- The piece stands a radio mast and an aerial rod on a small boat's deck.
- All positions from the mast's axis at deck level, x to port, y aft, in mm.
- Mast: tube of 16 mm outside diameter and 1 mm wall, 102 mm long, with a cross hole for an M3 bolt along x, 9 mm above its lower end. It carries a receiver head of about 25 g.
- Aerial rod: 5 mm in diameter, 218 mm long, at (-30, 6).
- Deck: M3 screws come up from below at (-18, -3), (2, -18) and (12, 14).
- The deck's edge is at x = 19.
- The mast gets knocked by hands when the boat is carried, and stands in spray.
- Quantity: 1 a year.

Mast and rod must stand parallel, so one foot holds both. A 4 mm plate spans the rod and the three screws with 5.5 mm of margin, and ends 1.5 mm inside the deck's edge.

The mast's socket is 20 mm square outside and 16 mm deep, with a 16.4 mm bore. Its flat sides give the cross bolt's head and nut a true seat. The bolt hole lies 13 mm above the deck, 9 mm over the socket's floor, to meet the hole in the tube. The rod carries only a thin aerial wire, so it gets a plain round socket of 9 mm with a 5.2 mm bore, in which it is glued. Both mouths have a 0.4 mm lead-in.

PETG printed with the sockets upright needs no support and keeps the bores round. Knocks do pull across the layers, which is why the socket is deep and its thinnest wall still 1.8 mm.

CAD program (FreeCAD, mm):

```python
"""Mast foot."""

import FreeCAD as App
import Part
from FreeCAD import Vector

M3_HOLE = 3.4
FOOT = 4  # flanges that are bolted to the deck
PLAY = 0.2  # a side round the mast, but on the diameter round the rod
LEAD_IN = 0.4
MAST_D = 16
SOCKET_W, SOCKET_L, CROSS_BOLT = 20, 16, 9
MAST_BOLTS = [(-18, -3), (2, -18), (12, 14)]
ROD_AT = (-30, 6)
ROD_D = 5
TOP = FOOT + SOCKET_L

# The first bolt lies on the straight edge from the rod to the second
corners = [Vector(x, y, 0) for x, y in (ROD_AT, *MAST_BOLTS[1:])]
outline = Part.Face(Part.makePolygon([*corners, corners[0]])).makeOffset2D(5.5)
foot = outline.extrude(Vector(0, 0, FOOT))

socket = Part.makeBox(SOCKET_W, SOCKET_W, TOP, Vector(-SOCKET_W / 2, -SOCKET_W / 2, 0))
socket = socket.makeFillet(5, [e for e in socket.Edges if e.BoundBox.ZLength > 1])
post = Part.makeCylinder(ROD_D / 2 + 2, TOP, Vector(*ROD_AT, 0))
foot = foot.multiFuse([socket, post]).removeSplitter()

for middle, d in (((0, 0), MAST_D + 2 * PLAY), (ROD_AT, ROD_D + PLAY)):
    foot = foot.cut(Part.makeCylinder(d / 2, SOCKET_L, Vector(*middle, FOOT)))
    foot = foot.cut(Part.makeCone(d / 2, d / 2 + LEAD_IN, LEAD_IN, Vector(*middle, TOP - LEAD_IN)))
for x, y in MAST_BOLTS:
    foot = foot.cut(Part.makeCylinder(M3_HOLE / 2, FOOT + 2, Vector(x, y, -1)))
foot = foot.cut(
    Part.makeCylinder(
        M3_HOLE / 2, SOCKET_W + 2, Vector(-SOCKET_W / 2 - 1, 0, FOOT + CROSS_BOLT), Vector(1, 0, 0)
    )
)

result = foot.removeSplitter()
Part.show(result)
```
